This grille covers the air inlet in the flat nose of a pump robot's hood, in front of the hydraulic valves.

Heights are above the floor, widths from the centreline:
- The inlet behind it reaches 314 mm to either side, from 645 to 1,065 mm high.
- Six M6 threads in the nose: 302 mm out at 544 and at 1,079 mm high, and 492 mm out at 902 mm, on both sides.
- Lamps shine through the nose between 398 and 482 mm out, from 748 to 832 mm high, and must stay clear.
- The nose's edge slopes from 522 mm out at 915 mm to 348 mm out at 1,108 mm. The grille stays inside it.
- At least 0.08 m² must be open, with no gap over 16 mm.
- It comes off for valve service and takes knocks from driftwood.

Quantity: 50 a year.

I make the grille as one flat sheet of 2 mm S235, cut by laser. It needs no folds, because the nose panel behind it backs its rim, and six screws release it.

The slots are 55 × 14 mm with round ends, in 20 rows of seven and eight by turns, 150 in all. Staggering puts each slot over a web of the next row, so the 7.4 mm strips between rows stay short and stiff. After what the inlet's edge hides, about 0.10 m² is open.

The middle field ends 343 mm from the centre, 55 mm clear of the lamps. Above them a narrow wing on each side reaches out to the outer screws. Its upper edge follows the slope of the nose. At the bottom the sheet has a cut-out that widens from 492 to 532 mm.

Corners are rounded by 20 to 25 mm, which holds the powder coat better than sharp ones.

CAD program (CadQuery, mm):

```python
"""Front grille."""

import cadquery as cq

CLEAR = {3: 3.4, 4: 4.5, 5: 5.5, 6: 6.6, 8: 9, 10: 11, 12: 13.5, 16: 17.5, 20: 22, 22: 22.4}
SKIN = 2
SLOT_L, SLOT_W, SLOT_STEP, SLOT_ROW = 55, 14, 43, 21.4
GRILLE_SLOTS = [(-6, 6), (-7, 7)] * 10  # first and last column of each row, from the top
GRILLE_FIRST = (0, 1062)
GRILLE = [(246, 561, 20), (266, 518, 20), (343, 518, 25), (343, 868, 25), (517, 868, 25), (517, 918, 25), (342, 1097, 20)]
GRILLE_SCREWS = [(302, 1079), (492, 902), (302, 544)]


def mirrored(half):
    """A whole outline or hole pattern from its half at x >= 0."""
    return [*half, *((-p[0], *p[1:]) for p in reversed(half) if p[0])]


def slot_field(first, rows):
    return [(first[0] + SLOT_STEP * k, first[1] - SLOT_ROW * j) for j, (a, b) in enumerate(rows) for k in range(a, b + 1, 2)]


def blank(points, t):
    """A flat piece of plate through the points (x, y, corner radius)."""
    plate = cq.Workplane("XY").polyline([p[:2] for p in points]).close().extrude(t)
    for x, y, r in points:
        plate = plate.edges(cq.selectors.NearestToPointSelector((x, y, t / 2))).fillet(r)
    return plate


grille = (
    blank(mirrored(GRILLE), SKIN)
    .faces(">Z")
    .workplane(origin=(0, 0, SKIN))
    .pushPoints(mirrored(GRILLE_SCREWS))
    .hole(CLEAR[6])
    .pushPoints(slot_field(GRILLE_FIRST, GRILLE_SLOTS))
    .slot2D(SLOT_L, SLOT_W)
    .cutThruAll()
)

result = grille
```
